- A window over the status light in the middle of a small drone; the light should look spread out, not like a point.
- All sizes in mm from the floor under the drone's centre, z up.
- Deck above: round opening of 26.8 diameter, underside at z 21.55. The deck is screwed down afterwards and must hold this part. Its ribs begin at radius 14.8.
- Board below: top at z 18.05, 0.8 thick, with two 1.3 holes at (12.1, 6) and (−12.1, −6). Nothing may stick out under the board, where the battery lies.
- Rotor blades sweep over it beyond radius 10.9, from z 27.0 up.
- Pressed by fingers, and dropped from 1 m with the drone (36.5 g).
- Yearly need: 200,000.

It has to let light through, spread it and survive knocks, so I mould it in opal polycarbonate, tinted blue. The shape is a shallow dome with a wall of about 1 mm, 26.4 mm across, which passes the deck's opening with 0.2 mm all round. At radius 10.9 it is only about 24 mm high, well under the blades.

A flange of 14.6 mm radius, 1 mm thick, lies under the deck. Four posts carry it on the board, so the deck clamps the cover without screws or glue. Two thin pins at opposite posts enter the board's holes and stop the cover from turning. They are 0.6 mm long. At 0.8 mm they would end flush with the underside of a board of full thickness, but one that is 10% thin, as boards may be, would leave them 0.08 mm out on the battery's side. At 0.6 mm they end 0.12 mm inside even that one.

Five low ring ribs, 0.22 mm high, bend part of the light. They are 1 mm wide and 2.2 mm from one to the next, so a clear wall would keep clear bands of 1.2 mm between them and a clear spot 4.6 mm across in the middle, through which the light would still show as a point. That is why the polycarbonate is a light-diffusing grade, opal enough at 1 mm to hide the light itself. The inside of the dome is 6.8 mm above the board, so about 6.2 mm above a light 0.6 mm high. What reaches the wall falls with cos⁴ of the angle, to half at 33°, which is 6.2 × tan 33° = 4 mm out: a soft glow about 8 mm across. The opal wall costs about half of the light, which a status light can spare. Everything draws straight up or down, so the mould has two halves, and the gate sits on the flange, where the deck hides it.

The model, in build123d:

```python
"""Pod cover."""

import functools
import math
from build123d import *

WALL = 0.95
FLOOR_UP = (Align.CENTER, Align.CENTER, Align.MIN)
HANGING = (Align.CENTER, Align.CENTER, Align.MAX)
BELLY_Z = 6.0
TUB_FLOOR_Z = BELLY_Z + WALL
DECK_TOP_Z, DECK_T = 22.7, 1.15
CELL_T = 8.0
FOAM_T, FOAM_SQUEEZE = 3.0, 0.7
END_RIB_Y = 6.0
BOARD_T = 0.8
BOARD_Z = TUB_FLOOR_Z + CELL_T + FOAM_T - FOAM_SQUEEZE
BOARD_TOP_Z = BOARD_Z + BOARD_T
COVER_R, COVER_SHOULDER_Z, COVER_TOP_Z, COVER_T = 13.2, 22.8, 25.9, 1.0
COVER_FLANGE_R = 14.6
COVER_FLANGE_Z = DECK_TOP_Z - DECK_T - COVER_T
COVER_RINGS, COVER_RING_W, COVER_RING_H = (2.8, 5.0, 7.2, 9.4, 11.6), 1.0, 0.22
COVER_POST_AT, COVER_POST_D, COVER_PIN_D = (12.1, END_RIB_Y), 1.9, 1.05
COVER_PIN_H = 0.6  # ends inside a board that is 10 % thin
COVER_PINS = [(s * COVER_POST_AT[0], s * COVER_POST_AT[1]) for s in (1, -1)]


def cover_section(inset):
    """The cover's dome down to its flange's underside; with an inset, the room in it."""
    shoulder = (COVER_R - 0.1 - inset, COVER_SHOULDER_Z - 0.7 * inset)
    with BuildSketch() as section:
        with BuildLine():
            TangentArc((0, COVER_TOP_Z - inset), shoulder, tangent=(1, 0))
            Polyline(shoulder, (COVER_R - inset, COVER_FLANGE_Z), (0, COVER_FLANGE_Z), (0, COVER_TOP_Z - inset))
        make_face()
    return section.face()


@functools.cache
def make_pod_cover():
    outside, inside = cover_section(0), cover_section(COVER_T + 0.05)
    crown = outside.edges().filter_by(GeomType.CIRCLE)[0]
    bead = (COVER_RING_W**2 / 4 / COVER_RING_H + COVER_RING_H) / 2
    centre, ball = crown.arc_center, crown.radius + COVER_RING_H - bead
    with BuildPart() as cover:
        with BuildSketch(Plane.XZ):
            add(outside)
            # Ring ribs that bend part of the light; the opal polycarbonate spreads it
            for r in COVER_RINGS:
                with Locations((r, centre.Y + math.sqrt(ball**2 - r**2))):
                    Circle(bead)
            with Locations((0, COVER_FLANGE_Z)):
                Rectangle(COVER_FLANGE_R, COVER_T, align=(Align.MIN, Align.MIN))
            add(inside, mode=Mode.SUBTRACT)
        revolve(axis=Axis.Z)
        # Four posts stand on the board, and pins under two of them enter its holes
        with Locations((0, 0, BOARD_TOP_Z)):
            with GridLocations(2 * COVER_POST_AT[0], 2 * COVER_POST_AT[1], 2, 2):
                Cone(COVER_POST_D / 2, COVER_POST_D / 2 + 0.05, COVER_FLANGE_Z - BOARD_TOP_Z, align=FLOOR_UP)
            with Locations(*COVER_PINS):
                Cone(COVER_PIN_D / 2 - 0.05, COVER_PIN_D / 2, COVER_PIN_H, align=HANGING)
    return cover.part


result = make_pod_cover()
```
